Above the shoulder drive of a robot arm, a short horizontal bar closes the front frame of the stand. All positions are from the bar's middle.

- Below: two 25.4 mm square steel uprights, centred at ±76.2 mm.
- At the ends: sloping steel braces with upright faces at ±88.9 mm.
- In front: the drive plate, held by an M8 bolt at ±76.2 mm, at mid-height. Each bolt runs in a sleeve, 13.8 mm in diameter and 22.4 mm long, that enters from the front until it is flush and needs a seat at its rear end.
- Behind: a cable clamp with two M4 screws at ±14 mm, at mid-height. They reach 9 mm into the bar, and the load on them is only a few newtons.

When the drive peaks, each M8 bolt pushes along the front face with 1.0 kN. The stand works indoors. Quantity: one.

This bar has to be flush with 25.4 mm uprights and take through-bolts, so I use the same square tube, S235 with a 3 mm wall. It is sawn square to 177.8 mm, which brings its ends to the braces.

The bolt holes are stepped. A 14 mm opening in the front wall admits the sleeve, and a 9 mm hole in the rear wall passes the bolt and leaves the sleeve a seat. If friction failed and a bolt bore on the rear wall alone, the pressure would be 1,000 / (8 × 3) = 42 MPa, which is low for this steel.

The cable clamp's two M4 threads are tapped straight into the rear wall, 28 mm apart. With 3 mm of wall and 0.7 mm pitch they have about four turns, enough for a few newtons. The hollow behind gives the screw ends room.

CAD program (build123d, mm):

```python
"""Front top bar."""

from types import SimpleNamespace as Sizes
from build123d import *

CLEARANCE = {3: 3.4, 4: 4.5, 5: 5.5, 6: 6.6, 8: 9, 10: 11}
TUBE, TUBE_WALL, TUBE_CORNER = 25.4, 3, 4
TRESTLE_TOP = 177.8
VENT = 4  # lets the weld gases out
FRAME_BOLT = 8
SLEEVE_HOLE = 14
FRAME_BOLT_X = (TRESTLE_TOP - TUBE) / 2
CLIP_SCREW = 4
CLAMP = Sizes(bore=14.3, width=40, tail=8, nose=20, corner=3, flare=10, flare_radius=60, lead_in=1, screws=28)  # the cable clamp; only its screws' spacing is used here
ON_FACE = (Align.CENTER, Align.CENTER, Align.MIN)
UNDER_FACE = (Align.CENTER, Align.CENTER, Align.MAX)


def pair(length, at=(0, 0)):
    return [(at[0] - length / 2, at[1]), (at[0] + length / 2, at[1])]


def tube_corner(wall):
    return TUBE_CORNER - TUBE_WALL + wall


def tube_section(start, wall=TUBE_WALL):
    with BuildSketch(Plane.YZ.offset(start)) as section:
        RectangleRounded(TUBE, TUBE, tube_corner(wall))
        RectangleRounded(TUBE - 2 * wall, TUBE - 2 * wall, tube_corner(wall) - wall, mode=Mode.SUBTRACT)
    return section.sketch


def frame_tube(length, cross_holes=(), wall_holes=(), wall_hole=VENT, wall=TUBE_WALL):
    """A square-cut length along x, with bolt holes across it, opened in the front wall for their sleeves, and holes in its lower wall."""
    with BuildPart() as tube:
        extrude(tube_section(-length / 2, wall), amount=length)
        for x in cross_holes:
            with Locations(Pos(x, 0, 0) * Rot(90, 0, 0)):
                Hole(CLEARANCE[FRAME_BOLT] / 2)
                Cylinder(SLEEVE_HOLE / 2, TUBE, align=ON_FACE, mode=Mode.SUBTRACT)
        for x in wall_holes:
            with Locations((x, 0, 0)):
                Cylinder(wall_hole / 2, TUBE, align=UNDER_FACE, mode=Mode.SUBTRACT)
    return tube.part


with BuildPart() as bar:
    add(frame_tube(TRESTLE_TOP, cross_holes=(-FRAME_BOLT_X, FRAME_BOLT_X)))
    # threads for the cable clamp in the rear wall
    with Locations(*[Pos(x, TUBE / 2, 0) * Rot(-90, 0, 0) for x, _ in pair(CLAMP.screws)]):
        Hole(CLIP_SCREW / 2, TUBE / 2)

result = bar.part
```
